We need the floor plate of a driverless stacker's welded chassis, 200 a year, its top 110 above the ground; x and y start at the steering axis, y toward the forks. A steered drive unit sweeps a 306 circle at the origin and casters sweep 160 at (±410, -20), each under a bridge whose feet stand 176 apart in y; the unit's hinge, 166 wide and from y -321 to -227, drops in from above between lugs welded underneath from x ±86.3. A skirt 852 wide and cross walls, the last ending at y 365, stand on top with two legs below, scanners take M5 screws at x ±395 and ±451, y -321, a 5 mm lead comes up at (-200, -270), and a safety edge 28 deep, 1000 wide, nose at y -410, needs backing round to y -115, its lower 27 by a band welded under the rim; the hinge pushes along y with 2.7 kN, 42 below the plate's top, and each caster pushes up on its bridge with 3 kN.

The plate joins everything in the chassis, so it is weldable S355, 10 thick, laser-cut flat with the M5 threads added in a jig. It needs no bends, because the skirt and walls welded on top stiffen it.

In front the outline runs 28 inside the safety edge, 944 wide, so the rim itself backs the rubber's top 10, flush with the band below. Behind y -115 it narrows to the skirt's 852.

The drive well is 330, which leaves 12 round the sweep. The caster wells are 170, 5 clear all round, and still pass between the bridges' feet. They break out through the flanks, since 410 + 85 lies beyond 426. The hinge well is 170 x 109: 2 clear at each end of the hinge, with its edges just inside the lugs.

The narrowest neck, between hinge and drive wells, is 50 wide. The push runs across it and so bends it. Taken alone, as a bar over the drive well's 330 with the full 2.7 kN at its middle, it sees 2700 x 330 / 4 / (10 x 50² / 6) = 53 MPa. The push also acts 37 below the plate's middle, and twists each half with 2700 x 37 / 2 = 50 000 N mm: 50 000 / (0.29 x 50 x 10²) = 34 MPa of shear. Together that is √(53² + 3 x 34²) = 79 MPa, against a yield of 355. The lead's hole is 14, to take a grommet.

The model, in FreeCAD:

```python
"""Deck. Its underside lies at z 0, which is 100 above the ground."""

import math

import FreeCAD as App
import Part
from FreeCAD import Vector

BUMPER_HALF, BUMPER_FRONT, BUMPER_BOW, BUMPER_CORNER, BUMPER_SWEEP = 500, -410, 2200, 78, 9
BUMPER_END = -115
BUMPER_DEPTH = 28
DECK_T = 10
DRIVE_WELL = 330
CASTER_WELL = 170
BUMPER_LEAD, BUMPER_LEAD_D = (-200, -270), 14  # the safety edge's cable through the deck
PIVOT_WELL = (-85, 85, -324, -215)  # the drive unit's arms reach down through the deck
SKIRT_HALF = 426
MAST_REAR = 370
MAST_SHIM_T = 5
BULKHEAD_Y = MAST_REAR - MAST_SHIM_T
CASTER_X = 410
CASTER_Y = -20
SCANNER_X = 423
SCANNER_Y = -282
SCANNER_SCREWS_AT = [(-28, -39), (28, -39)]
SIDES = (-1, 1)


def cos(angle):
    return math.cos(math.radians(angle))


def tan(angle):
    return math.tan(math.radians(angle))


def outline(*corners):
    """A polygon; a third number rounds that corner."""
    points = [Vector(c[0], c[1], 0) for c in corners]
    starts, arcs, ends = [], [], []
    for i, corner in enumerate(corners):
        point = points[i]
        size = corner[2] if len(corner) > 2 else 0
        if not size:
            starts.append(point)
            arcs.append(None)
            ends.append(point)
            continue
        back = (points[i - 1] - point).normalize()
        ahead = (points[(i + 1) % len(points)] - point).normalize()
        half_angle = back.getAngle(ahead) / 2
        setback = size / math.tan(half_angle)
        start = point + back * setback
        end = point + ahead * setback
        middle = point + (back + ahead).normalize() * (size / math.sin(half_angle) - size)
        starts.append(start)
        arcs.append(Part.Arc(start, middle, end).toShape())
        ends.append(end)
    edges = []
    for i in range(len(points)):
        edges.append(Part.LineSegment(ends[i - 1], starts[i]).toShape())
        if arcs[i]:
            edges.append(arcs[i])
    return Part.Face(Part.Wire(edges))


def prow(half, front, bow, corner, sweep, rear, inset=0):
    """The corners of a plan with a bowed front and round corners, inset all round."""
    apex = front + bow - (bow - inset) / cos(sweep)
    x = half - inset
    y = apex + x * tan(sweep)
    return [(-x, rear), (-x, y, corner - inset), (0, apex, bow - inset), (x, y, corner - inset), (x, rear)]


def rectangle(x0, x1, y0, y1, r=0):
    return outline((x0, y0, r), (x1, y0, r), (x1, y1, r), (x0, y1, r))


def holes(d, *spots):
    return [Part.makeCylinder(d / 2, DECK_T + 2, Vector(x, y, -1)) for x, y in spots]


def bumper_plan(inset, rear=BUMPER_END):
    return outline(*prow(BUMPER_HALF, BUMPER_FRONT, BUMPER_BOW, max(BUMPER_CORNER, inset + 10), BUMPER_SWEEP, rear, inset))


def scanner_screws():
    return [(s * SCANNER_X + x, SCANNER_Y + y) for s in SIDES for x, y in SCANNER_SCREWS_AT]


def make_deck():
    up = Vector(0, 0, DECK_T)
    deck = bumper_plan(BUMPER_DEPTH).extrude(up)
    deck = deck.fuse(rectangle(-SKIRT_HALF, SKIRT_HALF, BUMPER_END, BULKHEAD_Y).extrude(up)).removeSplitter()
    cuts = holes(DRIVE_WELL, (0, 0))
    cuts += holes(CASTER_WELL, *[(s * CASTER_X, CASTER_Y) for s in SIDES])
    cuts.append(rectangle(*PIVOT_WELL, 3).extrude(up))
    cuts += holes(5, *scanner_screws())
    cuts += holes(BUMPER_LEAD_D, BUMPER_LEAD)
    return deck.cut(cuts)


result = make_deck()
Part.show(result)
```
